Disks in a pull-out tray ride on a support that rests on rubber mounts. The same support must take either load. Datum: x from the tray's middle, y from the back face of its front bar, z from the mounts' tops.

- Four mounts with M4 sockets: x = ±80, y = 22 and 182.
- Load one: two disk cages with 4.1 mm holes at x = -72 and 60, y = 56 and 166.
- Load two: a 5.25 in disk, fixed from below by 6-32 screws at x = ±69.85, y = 75.4 and 154.8.
- Either load is 5 kg at most.
- A hand grips the tray's front bar from above; keep x = ±45 free back to y = 32.
- Room: x = -132 to 122, y = 5 to 196; the tray's ribs lie at z = -10. When the tray is pulled out, the support passes an ear of the shelf that begins at x = -132.5.
- 15,000 a year.

One hole pattern for both loads means one die, and 15,000 a year pays for a progressive one. The plate is 1.2 mm galvanised steel, 248 x 184 mm.

Front and rear edges turn down 8 mm overall. The rear one stiffens the plate between the mounts; the hand notch cuts the front one through in the middle, so that it stiffens only the two front corners. Both still end 3.2 mm above the tray's ribs, which leaves the rubber room to move.

Even without those flanges the plate holds. A 5 kg load at mid-span gives 49 x 160 / 4 = 1,960 N·mm. At the narrowest section, 162 mm across the hand notch, that is 1,960 / 39 = 50 MPa.

The notch is 90 mm wide and runs back to y = 32 for the fingers. Mount screws have 4.5 mm holes; the rivets and disk screws share one size, 4.1 mm.

The part in CadQuery (millimetres):

```python
"""Carrier. Here z runs from the tray's underside; the mounts' tops lie at z = 20."""

import cadquery as cq

BOTH = (-1, 1)
T = 1.2
RIVET_HOLE = 4.1
CLEAR = 4.5
BASE_H = 10
LATTICE = 40
LATTICE_Y = 22
PULL = (90, 22)
MOUNTS, MOUNT_H = [(s * 2 * LATTICE, LATTICE_Y + k * LATTICE) for s in BOTH for k in (0, 4)], 10
CARRIER_X, CARRIER_Y, CARRIER_Z = (-128, 120), (10, 194), BASE_H + MOUNT_H + T
CAGE_X = (-72, 60)
CAGE_RIVETS = (20, 130)
DISK_Y = 36
BIG_DISK_Y = 28
BIG_HOLES = [(s * 139.7 / 2, 47.4 + k * 79.4) for s in BOTH for k in (0, 1)]

BIG_SCREWS = [(x, BIG_DISK_Y + y) for x, y in BIG_HOLES]
CAGE_FIXINGS = [(x, DISK_Y + y) for x in CAGE_X for y in CAGE_RIVETS]


def make_carrier():
    (x0, x1), (y0, y1), z = CARRIER_X, CARRIER_Y, CARRIER_Z
    inside = (
        cq.Workplane(origin=(x0, y0 + T, z - 8))
        .box(x1 - x0, y1 - y0 - 2 * T, 8 - T, centered=False)
        .edges("|X and >Z").fillet(T)
    )
    return (
        cq.Workplane(origin=(x0, y0, z - 8))
        .box(x1 - x0, y1 - y0, 8, centered=False)
        .edges("|X and >Z").fillet(2 * T)
        .cut(inside)
        .copyWorkplane(cq.Workplane(origin=(0, 0, z)))
        .moveTo(0, y0 + PULL[1] / 2).rect(*PULL).cutBlind(-8)   # room for fingers behind the tray's bar
        .pushPoints(MOUNTS).hole(CLEAR, T)
        .pushPoints(CAGE_FIXINGS + BIG_SCREWS).hole(RIVET_HOLE, T)
    )


result = make_carrier()
```
